The lower half of the case of a stackable battery module. The case is 536 mm long, 355 deep and 240 high, open at both ends. Sizes count from the middle of the underside, x along the length.

- Meets the upper half at mid-height, over a 24 mm wide strip inside each long wall, to which both are joined.
- Nests on four bosses of the module below, centred on 462 x 210 mm: 43 mm across at the foot, 25 at the top, 4.5 high. They must bear no weight.
- Opens into a connector well of 65 x 85 mm, corner radius 5, at x = 206, y = 0.
- Passes M4 screws in the back wall at x = ±235, 15 mm up, and 3.9 mm screws in the front wall at x = ±243, 70 mm up.
- Carries 2.1 kN from above and the module's own 0.4 kN.
- Garages and sheltered yards. 30,000 a year.

The weight has to go down the walls, so the tray is a plain channel with full-length sides. I take 0.91 mm DC01 steel, blanked, pierced and pressed, then welded and powder coated with the rest of the case. The two long walls give 2 x 536 x 0.91 = 975 mm2, so 2.5 kN is 2.6 MPa. Buckling remains to be tested.

- Walls end at 119.9 mm. That leaves a 0.2 mm gap at the seam, where both halves are welded to the strip.
- The floor bends have a 2.5 mm inside radius, well over the sheet's thickness.
- Four dimples are pressed 5 mm upwards, 45 mm across and 25 at the top. Over 4.5 mm bosses they keep 0.5 mm of air, so the walls touch first.
- The window is 65 x 85 mm, like the well behind it.
- All four screw holes are 4.5 mm.

The model, in OpenSCAD:

```openscad
/* Tray. */

$fn = 96;
eps = 0.01;

CLEAR_4 = 4.5;  // clearance hole for M4
WIDTH = 536;
DEPTH = 355;
HEIGHT = 240;
SHEET = 0.91;
BEND_R = 2.5;
SEAM_GAP = 0.2;
DIMPLES = [for (j = [-1, 1], i = [-1, 1]) [i * 462 / 2, j * 210 / 2]];
DIMPLE_D = 45;
DIMPLE_FLAT_D = 25;
DIMPLE_H = 5;
DIMPLE_R = 3;
WELL_X = 206;
WELL_SIZE = [65, 85];
WELL_R = 5;
TIER_XS = [-235, 235];
TIER_EDGE = 15;
FRONT_SCREWS = [[-243, -50], [243, -50]];  // beyond the cells

function arc(centre, r, from, to, steps = 8) =
    [for (i = [0 : steps]) let (a = from + (to - from) * i / steps)
        centre + r * [cos(a), sin(a)]];

// The hollow under a dimple, up to the outer (inset 0) or inner face of the sheet.
module dimple(inset) {
    slope = atan2(DIMPLE_H, (DIMPLE_D - DIMPLE_FLAT_D) / 2);
    rim = [DIMPLE_FLAT_D / 2 - DIMPLE_R * tan(slope / 2), DIMPLE_H - DIMPLE_R];
    foot = [DIMPLE_D / 2 + (DIMPLE_R + SHEET) * tan(slope / 2), DIMPLE_R + SHEET];
    rotate_extrude()
        polygon(concat(
            [[0, inset - eps], [0, inset + DIMPLE_H]],
            arc(rim, DIMPLE_R + inset, 90, 90 - slope),
            arc(foot, DIMPLE_R + SHEET - inset, 270 - slope, 270),
            [[foot[0], inset - eps]]
        ));
}

// All that lies within the outer (inset 0) or inner face of a sleeve half, with its dimples.
// The inner one runs out past the open ends and top.
module channel(inset) {
    bend = BEND_R + SHEET;
    top = (HEIGHT - SEAM_GAP) / 2 + inset;
    difference() {
        rotate([90, 0, 90])
            linear_extrude(WIDTH + 2 * inset, center = true)
                hull() {
                    for (side = [-1, 1])
                        translate([side * (DEPTH / 2 - bend), bend])
                            circle(bend - inset);
                    translate([-DEPTH / 2 + inset, bend])
                        square([DEPTH - 2 * inset, top - bend]);
                }
        for (p = DIMPLES)
            translate(p) dimple(inset);
    }
}

// A screw hole through the wall toward +y (side 1) or -y.
module wall_hole(x, z, side) {
    translate([x, 0, z])
        rotate([-side * 90, 0, 0])
            cylinder(d = CLEAR_4, h = DEPTH);
}

// A channel with its back wall toward +y (back 1) or -y.
module sleeve_half(back) {
    difference() {
        channel(0);
        channel(SHEET);
        for (x = TIER_XS)
            wall_hole(x, TIER_EDGE, back);
        for (p = FRONT_SCREWS)
            wall_hole(p[0], HEIGHT / 2 - abs(p[1]), -back);
    }
}

difference() {
    sleeve_half(back = 1);
    translate([WELL_X, 0, -eps])
        linear_extrude(SHEET + 2 * eps)
            offset(r = WELL_R) offset(delta = -WELL_R)
                square(WELL_SIZE, center = true);
}
```
